Tell a robot's controller when an electric ram is fully drawn in. A sensor is fixed beside the ram; this piece rides on the moving tube and comes up to the sensor's face.

- The tube is ground to 26.5 mm, slides through a wiper, and may not be drilled or welded.
- The sensor is inductive, 12 mm across, parallel to the tube, 37 mm from its axis. It detects mild steel at 4 mm and stainless surely at 2.3 mm.
- At home the gap is 2 mm. The ram can overrun by 1 mm.
- The position along the tube is set at assembly and must then hold.
- On one of the two rams it works between plates 54 mm apart.
- Disinfectant is sprayed on it.
- 40 a year.

The target has to be flat, square to the tube and wider than the sensor, yet grip a tube that can't be drilled. I cut it by laser from 1.5 mm stainless 304 and fold one tab.

A ring with a 26.8 mm hole slides over the tube and centres the piece. From it a tongue 20 mm wide runs out over the sensor and ends in a radius 47 mm from the axis, so it overlaps the 12 mm face on all sides. Stainless costs sensing range, but the 2 mm gap is still inside 2.3 mm, and it needs no plating that would wear off.

At the root of the tongue a tab 8 mm wide and 14 mm high folds up along the tube. An ordinary hose clamp round tab and tube holds the piece square, and can be loosened to set the home point. The ring is 33.5 mm across, and so passes easily between the plates.

The part in build123d (millimetres):

```python
"""Flag. A ring with a tongue over the home sensor, and a tab for the band clamp."""

from build123d import *

PUSH_TUBE_D = 26.5  # ground
SENSOR_X = 37
FLAG_T = 1.5
FLAG_TAB = (8, 14)
CUT = Mode.SUBTRACT


def holes(d, points):
    """Round holes in the open sketch."""
    with Locations(*points):
        Circle(d / 2, mode=CUT)


def folded(plane, path, t, r):
    """The section of a bent sheet: path runs along one face, and the metal lies on its left."""
    points = [Vector(*p) for p in path]
    ways = [(b - a).normalized() for a, b in zip(points, points[1:])]
    lefts = [Vector(-w.Y, w.X) for w in ways]
    other = [p + (a + b) * (t / (1 + a.dot(b))) for p, a, b in zip(points, [lefts[0], *lefts], [*lefts, lefts[-1]])]
    with BuildSketch(plane) as section:
        Polygon(*[(p.X, p.Y) for p in points + other[::-1]], align=None)
        for k in range(1, len(points) - 1):
            turns_left = ways[k - 1].cross(ways[k]).Z > 0
            fillet(section.vertices().sort_by_distance(other[k] if turns_left else points[k])[0], r)
            fillet(section.vertices().sort_by_distance(points[k] if turns_left else other[k])[0], r + t)
    return section.sketch


r, (tab, height) = PUSH_TUBE_D / 2, FLAG_TAB
with BuildPart() as flag:
    with BuildSketch():
        Circle(r + 3.5)
        with Locations((SENSOR_X / 2, 0)):
            SlotCenterToCenter(SENSOR_X, 20)
        holes(PUSH_TUBE_D + 0.3, [(0, 0)])
        with Locations((r, 0)):
            Rectangle(10, tab + 3, mode=CUT)  # bend reliefs
    extrude(amount=FLAG_T)
    extrude(folded(Plane.XZ, [(r, height), (r, 0), (r + 8, 0)], FLAG_T, FLAG_T), tab / 2, both=True)

result = flag.part
```
